- The hose of a pool cleaner plugs onto this part, which must turn freely so the hose doesn't wind up.
- Datum: X = 0 at the sealing land of a polyethylene cup, X toward the hose.
- Cup: bore 47.3 mm; land from 34.6 to 38.6 mm diameter.
- Retaining collar: underside at X = 4, top at X = 7, hole 40.2 mm.
- Hose cuff: soft, 38.1 mm bore, pushed on and pulled off by hand.
- Up to 0.3 bar of suction inside, and 60 N from the hose in any direction.
- Leaves and grit pass through.
- Chlorine, salt and sun.
- 20,000 a year.

The cuff wants a taper, the cup a flat flange, and one ASA moulding gives both and stands the sun.

The flange is 47 mm across and 3.5 mm thick. That leaves 0.15 mm round it in the cup and half a millimetre of end float under the collar. Suction presses it on the land with about 35 N (0.03 × π × 19.3²), so the land seals while the hose pulls gently, and at a friction of 0.1 it still turns with about 0.06 N m. A straight pull of over 35 N, or a much smaller one sideways, lifts the flange off the land; at the full 60 N the collar still holds it, but some water leaks in until the pull eases.

Outside the collar it tapers from 39.6 to 36.8 mm over 46 mm. A 38.1 mm cuff slides on about 21 mm before it grips, with as much again left for a stretched one. Seven shallow ribs, 0.5 mm deep, help it hold.

The wall is 2.5 mm at the tip, so the bore stays at least 31.8 mm; in the grooves between the ribs the wall thins to 2 mm. A small flat on the flange's edge takes the gate mark, which would otherwise scrape in the cup.

CAD program (build123d, mm):

```python
"""Hose spigot. The brief's X = 0, the cup's land, is at X = 770 here; the flange is drawn 0.1 mm off it."""

from build123d import *

WALL = 2.5
COLLAR_U = 774
COLLAR_T = 3
SPIGOT_FLANGE_R = 23.5
SPIGOT_FLANGE_T = 3.5
PLAY = 0.2
SPIGOT_FOOT_U = COLLAR_U - 2 * PLAY - SPIGOT_FLANGE_T
GATE_FLAT = 0.6
SPIGOT_R0, SPIGOT_R1, SPIGOT_U, SPIGOT_RIBS, SPIGOT_PITCH = 19.8, 18.4, 828, 7, 6


def outline(plane, points):
    """A polygon on a plane."""
    return plane * Face(Wire.make_polygon([(*p, 0) for p in points]))


foot, top, root = SPIGOT_FOOT_U, SPIGOT_FOOT_U + SPIGOT_FLANGE_T, COLLAR_U + COLLAR_T + 5
taper = (SPIGOT_R0 - SPIGOT_R1) / (SPIGOT_U - root)
ribs = [(u, SPIGOT_R0 - (u - root) * taper - dip) for k in range(SPIGOT_RIBS, 0, -1) for back, dip in ((1.5, 0), (0.2, 0.5), (0, 0)) for u in [SPIGOT_U - k * SPIGOT_PITCH - back]]
with BuildPart() as spigot:
    revolve(outline(Plane.XY, [(foot, SPIGOT_R0 - WALL), (foot, SPIGOT_FLANGE_R - 0.4), (foot + 0.4, SPIGOT_FLANGE_R), (top - 0.4, SPIGOT_FLANGE_R), (top, SPIGOT_FLANGE_R - 0.4), (top, SPIGOT_R0 + 0.1), (root, SPIGOT_R0), *ribs, (SPIGOT_U - 0.8, SPIGOT_R1), (SPIGOT_U, SPIGOT_R1 - 0.7), (SPIGOT_U, SPIGOT_R1 - WALL)]), Axis.X)
    # A flat on the flange keeps the gate's vestige clear of the bearing
    split(bisect_by=Plane.XY.offset(SPIGOT_FLANGE_R - GATE_FLAT), keep=Keep.BOTTOM)

result = spigot.part
```
